On a 20 mm shaft in a robot's wrist, a bevel wheel must keep its distance from a ball bearing. This part fills the space between them.

- It slides over the ground 20 mm shaft by hand.
- One end bears on the bevel wheel's hub, 36 mm across. A keyway 6 mm wide runs out through this face, to 12.8 mm from the shaft's axis.
- The other end bears on a shim ring, 20 × 28 mm, which lies against the bearing's inner ring.
- Distance between the two faces: 82.5 mm. Shims take up the rest of the tolerance.
- An M8 screw clamps the row endways with about 17 kN. The bevel wheel's thrust, up to 0.6 kN, pushes the wheel away from the sleeve and takes a little of this off.
- It turns with the shaft, in grease, at up to 470 rpm.
- One per robot, 300 a year.

The sleeve only carries pressure endways, so its wall follows from the clamp force. With 26 mm outside and 20.2 mm inside it has 210 mm², and 17 kN presses it with 81 MPa, or 123 MPa on the end face at the shim, inside its chamfers. At the wheel the keyway takes 12 mm² of the face, which makes it 135 MPa. C45 takes that without settling, so the mesh stays where the shims have put it.

The outside stays 1 mm inside the edge of the 28 mm shim all round, so the whole end face bears. The bore has 0.2 mm of play on the shaft. It needn't centre anything, and it goes on without force.

It is turned from 28 mm bar. What matters is that both end faces are square to the bore: a sleeve with slanting ends would bend the shaft when the screw is tightened. The length is a plain 82.5 mm, because the shims absorb its tolerance.

CAD program (build123d, mm):

```python
"""Bevel sleeve."""

import math
from collections import namedtuple
from itertools import accumulate
from build123d import *

WAYS = {"+X": (1, 0, 0), "-X": (-1, 0, 0), "+Y": (0, 1, 0), "-Y": (0, -1, 0), "+Z": (0, 0, 1), "-Z": (0, 0, -1)}
PITCH = {3: 0.5, 4: 0.7, 5: 0.8, 6: 1, 8: 1.25, 10: 1.5, 12: 1.75, 16: 2, 20: 2.5, 24: 3, 36: 2}
LEAD_IN = 0.5
Round = namedtuple("Round", "outside inside cuts", defaults=((), ()))


def polar(r, angle, centre=(0, 0)):
    return (centre[0] + r * math.cos(math.radians(angle)), centre[1] + r * math.sin(math.radians(angle)))


def corners(a, b, centre=(0, 0)):
    return [(centre[0] + i * a / 2, centre[1] + j * b / 2) for i, j in ((-1, -1), (1, -1), (1, 1), (-1, 1))]


def row(count, pitch, middle=0):
    return [middle + pitch * (k - (count - 1) / 2) for k in range(count)]


BEVEL_SLEEVE = Round([(26, 82.5)], [(20.2, 82.5)])


def point(way, level, spot=(0, 0)):
    xyz = list(spot[:2])
    xyz.insert("XYZ".index(way[-1]), level)
    return Vector(*xyz)


def along(way, level, spot=(0, 0), turn=0):
    """The place at that level and spot whose z points along `way`."""
    return Plane(point(way, level, spot), x_dir=(0, 1, 0) if way[1] == "X" else (1, 0, 0), z_dir=WAYS[way]).location * Rot(0, 0, turn)


def belt_arcs(circles, inset=0):
    """Start, middle and end of the belt's arc on each circle."""
    normals = [math.degrees(math.atan2(b[1] - a[1], b[0] - a[0]) - math.acos((a[2] - b[2]) / math.dist(a[:2], b[:2]))) for a, b in zip(circles, [*circles[1:], circles[0]])]
    arcs = []
    for k, (u, v, r) in enumerate(circles):
        swept = (normals[k] - normals[k - 1]) % 360 - (360 if r < 0 else 0)
        arcs.append([polar(r - inset, normals[k - 1] + swept * f, (u, v)) for f in (0, 0.5, 1)])
    return arcs


def belt(circles, axis="Z", level=0, inset=0):
    if len(circles) == 1:
        return Wire.make_circle(circles[0][2] - inset, Plane(along("+" + axis, level, circles[0])))
    arcs = [[point(axis, level, p) for p in arc] for arc in belt_arcs(circles, inset)]
    return Wire([edge for arc, after in zip(arcs, [*arcs[1:], arcs[0]]) for edge in (Edge.make_three_point_arc(*arc), Edge.make_line(arc[2], after[0]))])


def prism(circles, axis, start, end, inset=0):
    return Solid.extrude(Face(belt(circles, axis, start, inset)), point(axis, end - start))


def wedge(points, axis, start, end):
    return Solid.extrude(Face(Wire.make_polygon([point(axis, start, p) for p in points])), point(axis, end - start))


def rod(d, axis, start, end, spot=(0, 0)):
    return prism([(*spot, d / 2)], axis, start, end)


def spun(points, place=Location()):
    """A profile of (radius, height, corner radius if any), revolved about z."""
    with BuildPart() as solid:
        with BuildSketch(Plane.XZ) as profile:
            Polygon(*[p[:2] for p in points], align=None)
            for p in points:
                if len(p) == 3:
                    fillet(profile.vertices().sort_by_distance((*p[:2], 0))[0], p[2])
        revolve(axis=Axis.Z)
    return solid.part.solid().moved(place)


def cutter(cut):
    """What one machined feature takes away, from z = 0 down."""
    depth = abs(cut.top - cut.floor)
    if cut.kind == "face":
        return wedge(corners(*cut.size), "Z", 1, -depth)
    if cut.kind == "slot":
        u, v, r = cut.size
        with BuildSketch() as slot:
            if 2 * r < min(u, v):
                RectangleRounded(u, v, r)
            else:
                SlotOverall(max(u, v), 2 * r, rotation=90 * (v > u))
        return Solid.extrude(slot.face(), (0, 0, -depth))
    if cut.kind == "trough":
        return rod(min(cut.size), "XY"[cut.size[1] > cut.size[0]], *row(2, max(cut.size)))
    r = cut.size / 2
    if cut.kind == "tap":
        pilot, deeper = r - PITCH[cut.size] / 2, depth + 2 * PITCH[cut.size]
        return spun([(0, 0), (r, 0), (r, -depth), (pilot, -depth), (pilot, -deeper), (0, -deeper)])
    if cut.kind == "seat":
        return spun([(0, 0), (r + LEAD_IN, 0), (r, -LEAD_IN), (r, -depth), (0, -depth)])
    if cut.kind == "spigot":
        return spun([(cut.core / 2 - LEAD_IN, 0), (r, 0), (r, -depth), (cut.core / 2, -depth), (cut.core / 2, -LEAD_IN)])
    return rod(cut.size, "Z", 0, -depth)


def machine(cuts, frame=Location()):
    """Takes the machined features out of the part that is being built."""
    for cut in cuts:
        tool = cutter(cut)
        add([tool.moved(frame * along(cut.way, cut.top, spot, 0 if cut.kind in ("face", "slot", "trough") else 17)) for spot in cut.spots], mode=Mode.SUBTRACT)


def spans(steps):
    """Each turned step as (diameter, from, to, note)."""
    ends = list(accumulate(step[1] for step in steps))
    return [(step[0], end - step[1], end, step[2] if len(step) > 2 else None) for step, end in zip(steps, ends)]


def contour(steps, side):
    """The (radius, z) outline of turned steps, outside (1) or inside (-1), with a lead-in on each open corner."""
    laid, points = spans(steps), []
    for k, (d, z0, z1, _) in enumerate(laid):
        open_start, open_end = (d > 0 and (not 0 <= j < len(laid) or side * (d - laid[j][0]) > 3 * LEAD_IN) for j in (k - 1, k + 1))
        points += [(d / 2 - side * LEAD_IN, z0), (d / 2, z0 + LEAD_IN)] if open_start else [(d / 2, z0)]
        points += [(d / 2, z1 - LEAD_IN), (d / 2 - side * LEAD_IN, z1)] if open_end else [(d / 2, z1)]
    return points


sizes = BEVEL_SLEEVE

outside = contour(sizes.outside, 1)
inside = contour(sizes.inside, -1) or [(0, 0), (0, outside[-1][1])]
with BuildPart() as piece:
    add(spun(outside + inside[::-1]))
    machine(sizes.cuts)

result = piece.part
```
